A welded cabinet frame has four upright square tubes, 40 × 40 × 4 mm with 8 mm outer corner radii, and each needs a closed top end that takes a screw. A steel plate 12 mm thick lies on this end and carries a robot arm; an M10 × 25 screw comes down through it on the tube's axis and may run on into the hollow tube. When the arm stops hard, one screw pulls up with about 1 kN beyond its preload. Nothing may stand out past the tube's four faces, since a sheet panel lies against one of them, and the frame's top rails, which reach up to 4 mm below the steel plate, are butted and welded against two. The frame stands indoors and is powder coated; 400 pieces are needed a year.

The tube's 4 mm wall leaves nothing to tap on its axis, so the end needs a solid plate. I cut it by laser from mild steel S235, which welds to the tube without special care and takes the same coating.

The outline is the tube's own: 40 mm square with 8 mm corners. Once the weld is ground flush, before the rails go on, nothing stands proud under the panel or the rails.

Thickness decides the thread. The screw reaches 25 − 12 = 13 mm below the upper plate, so a 10 mm pad is threaded right through and fully engaged, one diameter deep. That is ample for 1 kN on top of the preload. A through thread is also simpler to tap than a blind one, and the screw's tip ends in the hollow tube.

The part in CadQuery (millimetres):

```python
"""Upright pad."""

import cadquery as cq

TUBE = 40
TUBE_WALL = 4
PAD_T = 10

result = (
    cq.Workplane("XY")
    .rect(TUBE, TUBE)
    .extrude(PAD_T)
    .edges("|Z")
    .fillet(2 * TUBE_WALL)
    .faces(">Z")
    .workplane(origin=(0, 0, PAD_T))
    .hole(10)
)
```
